We need the part that sets where a slide table stops. It works in a holder 13 mm thick. Measured from the holder's inner face, the first 3.5 mm is a 7.5 mm counterbore and the remaining 9.5 mm is an M5 thread.

A urethane bumper, 6.3 mm across, strikes it with up to 300 N. At full stroke the contact plane lies 0.8 mm inside the inner face at one end of the slide and 1.8 mm inside at the other. The same part must serve both ends. The user moves the plane up to 5 mm toward the table, working from the outer side only, then locks it with an M5 nut 2.7 mm thick. It lives indoors. Two per slide, so 3,000 a year.

One plain threaded stud does this at both ends of the slide. It is M5 over its whole length, turned from 303 stainless, so it needs no plating that would tighten the thread.

Length follows from the end with the least room. Trimmed by 5 mm there, the tip stands 4.2 mm proud of the holder. Add 13 mm of holder and 2.7 mm of nut, and 19.9 mm is used up. At 21.5 mm long, 1.6 mm still shows behind the nut.

The outer end has a broached 2.5 mm hexagon socket, 3 mm deep, so a key can hold the setting while the nut is tightened. Both ends have 0.5 mm chamfers. That leaves a flat 4 mm across to meet the bumper, and sets the thread's edge 0.5 mm back from the urethane. At 300 N the M5 thread's stress area of 14.2 mm² sees only 21 MPa.

The part in build123d (millimetres):

```python
"""Adjuster. Origin in the tip that the bumper strikes."""

import math
from typing import NamedTuple
from build123d import *

COARSE = {1.6: 0.35, 2.5: 0.45, 3: 0.5, 4: 0.7, 5: 0.8}
POINT = 140  # drill point


class HoleSize(NamedTuple):
    """kind: drill, ream, tap or mill. head: diameter and depth of a counterbore, corner: the radius at its floor. lead: chamfer at the mouth. way: diameter and depth of an air way beyond a thread."""
    kind: str
    d: float
    depth: float
    blind: bool = False
    head: tuple = ()
    lead: float = 0.2
    fine: float = 0
    runs_on: float = 0
    corner: float = 0
    way: tuple = ()

    @property
    def pitch(self):
        return self.fine or COARSE[self.d]

    @property
    def pilot(self):
        """Diameter and depth of the drill that goes first."""
        if self.kind == "tap":
            return round(self.d - self.pitch, 2), self.runs_on or self.depth + 2 * self.pitch * self.blind
        if self.kind == "ream":
            return round(self.d - 0.2, 1), self.depth + 0.6 * self.blind
        return self.d, self.depth


ADJUSTER_D, ADJUSTER_L, ADJUSTER_KEY, ADJUSTER_SOCKET = 5, 21.5, 2.5, 3
ON_FLOOR = (Align.CENTER, Align.CENTER, Align.MIN)


def point_of(d):
    return d / 2 / math.tan(math.radians(POINT / 2))


class Drilling(BasePartObject):
    """A hole of that size at the current locations, sunk against their z."""

    def __init__(self, size):
        steps = [size.head] * bool(size.head) + [(size.d, size.depth + (0 if size.blind else 0.01))]
        if size.blind and size.kind in ("tap", "ream"):
            steps.append(size.pilot)
        mouth = steps[0][0] / 2
        profile, top = [(0, 0), (mouth + size.lead, 0)], size.lead
        for d, depth in steps:
            profile += [(d / 2, -top), (d / 2, -depth)]
            top = depth
        if size.way:
            d, depth = size.way
            profile += [(d / 2, -top - point_of(steps[-1][0] - d)), (d / 2, -depth)]
            steps, top = steps + [size.way], depth
        profile.append((0, -top - point_of(steps[-1][0]) * (size.blind and size.kind != "mill")))
        half = Face(Wire.make_polygon([(r, 0, z) for r, z in dict.fromkeys(profile)]))
        if size.corner:
            half = half.fillet_2d(size.corner, [half.vertices().sort_by_distance((mouth, 0, -size.head[1]))[0]])
        super().__init__(Solid.revolve(half, 360, Axis.Z), mode=Mode.SUBTRACT)


def hex_socket(key, top, depth):
    """The room for a hexagon key below z = top."""
    with BuildPart() as socket:
        with BuildSketch(Plane.XY.offset(top)):
            RegularPolygon(key / 2, 6, major_radius=False)
        extrude(amount=-depth)
    return socket.part


with BuildPart() as bolt:
    Cylinder(ADJUSTER_D / 2, ADJUSTER_L, align=ON_FLOOR)
    chamfer(bolt.edges().filter_by(GeomType.CIRCLE), 0.5)
    with Locations((0, 0, ADJUSTER_L)):
        Drilling(HoleSize("drill", ADJUSTER_KEY, ADJUSTER_SOCKET + 1, True, lead=0))
    add(hex_socket(ADJUSTER_KEY, ADJUSTER_L, ADJUSTER_SOCKET), mode=Mode.SUBTRACT)

result = bolt.part
```
